Between a radio's tuning knob and its dial runs a 0.5 mm cord, and this shaft drives it. It turns in a panel bush with a 4 mm bore, 11.5 mm long. Measured forward from the bush's front end, the cord's plane on the dial drum is at 2.8 mm and the shaft must end at 16.9 mm. The drum's cord circle is 50.5 mm across and turns 180 degrees, for which the knob should make about three turns; the cord, under 4 N, needs two full wraps and walks sideways 0.6 mm a turn. The knob has a springy 5.91 mm bore whose jaws are stiff near the tip, and covers the last 7.4 mm. A finger may push sideways with 20 N as far as 22.5 mm in front of the bush. Yearly need: 50,000.

Brass C360 turns fast and runs well in a greased bush, so the shaft is turned from bar in one chucking, which keeps knob seat, waist and journal true.

A waist of 7.5 mm puts the cord on an 8 mm circle: 50.5 / 8 = 6.3 to 1, or 3.16 turns. The wraps are 1.9 mm wide and walk another 1.9, so the waist's floor is 4.2 mm long between 9.5 mm flanges.

The journal is 3.96 mm. At 20 N it bends with 20 × 22.5 = 450 N mm, or 450 / 6.1 = 74 MPa, well within brass. The shoulder in front and an E-clip in a 3.2 mm groove behind the bush hold the shaft with about 0.2 mm of end play.

The seat is 6.00 mm over a straight knurl, which bites into the knob. Its last 2 mm taper to 5.8, clear of the stiff roots of the jaws.

CAD program (CadQuery, mm):

```python
"""Tuning shaft. Its shoulder at z = 0, which is 0.1 in front of the bush's front end, and an E-clip hold it in the bush; the cord runs in its waist, and the knob sits on its knurl.
The knurl, on the last 6 mm, is drawn smooth, at the size over its crests."""

import cadquery as cq

KNOB_BASE = 1
SHAFT_D = 6
NOSE_D, NOSE_L = 5.8, 2  # its tip tapers, clear of the stiff roots of the knob's jaws
SPOOL_D, SPOOL_L, WAIST_D, WAIST_L, WAIST_FLANK = 9.5, 5.8, 7.5, 4.2, 0.3  # the wraps are 1.9 wide, and walk 1.9 over the band
JOURNAL_D, JOURNAL_PLAY, END_PLAY, SHAFT_CHAMFER = 4, 0.04, 0.1, 0.4
BEARING_L, BEARING_HEAD = 10, 1.5  # panel bush M7 x 0.75
CLIP_T = 0.6
GROOVE_D = 3.2
CLIP_LAND = 1.5
BOARD_FRONT = 12
BOARD_T = 1.6
BOARD_BACK = BOARD_FRONT + BOARD_T
CONTROL_L = 20
SHOULDER = BOARD_FRONT - BEARING_HEAD - END_PLAY  # depth of the tuning shaft's shoulder, from which its lengths run
KNOB_BORE_L = KNOB_BASE + CONTROL_L - BOARD_BACK
SHAFT_END, WAIST_AT, CLIP_AT = SHOULDER - KNOB_BASE + KNOB_BORE_L, SPOOL_L / 2, BEARING_HEAD + BEARING_L + 2 * END_PLAY
JOURNAL_L = CLIP_AT + CLIP_T + CLIP_LAND

journal_r = (JOURNAL_D - JOURNAL_PLAY) / 2
groove_end = CLIP_AT + CLIP_T + 0.05

shaft = (
    cq.Workplane("XZ")
    .polyline([
        (0, -JOURNAL_L),
        (journal_r, -JOURNAL_L),
        (journal_r, -groove_end),
        (GROOVE_D / 2, -groove_end),
        (GROOVE_D / 2, -CLIP_AT),
        (journal_r, -CLIP_AT),
        (journal_r, 0),
        (SPOOL_D / 2, 0),
        (SPOOL_D / 2, WAIST_AT - WAIST_L / 2 - WAIST_FLANK),
        (WAIST_D / 2, WAIST_AT - WAIST_L / 2),
        (WAIST_D / 2, WAIST_AT + WAIST_L / 2),
        (SPOOL_D / 2, WAIST_AT + WAIST_L / 2 + WAIST_FLANK),
        (SPOOL_D / 2, SPOOL_L),
        (SHAFT_D / 2, SPOOL_L),
        (SHAFT_D / 2, SHAFT_END - NOSE_L),
        (NOSE_D / 2, SHAFT_END),
        (0, SHAFT_END),
    ])
    .close()
    .revolve(360, (0, 0, 0), (0, 1, 0))
    .faces("<Z or >Z")
    .edges()
    .chamfer(SHAFT_CHAMFER)
)

result = shaft
```
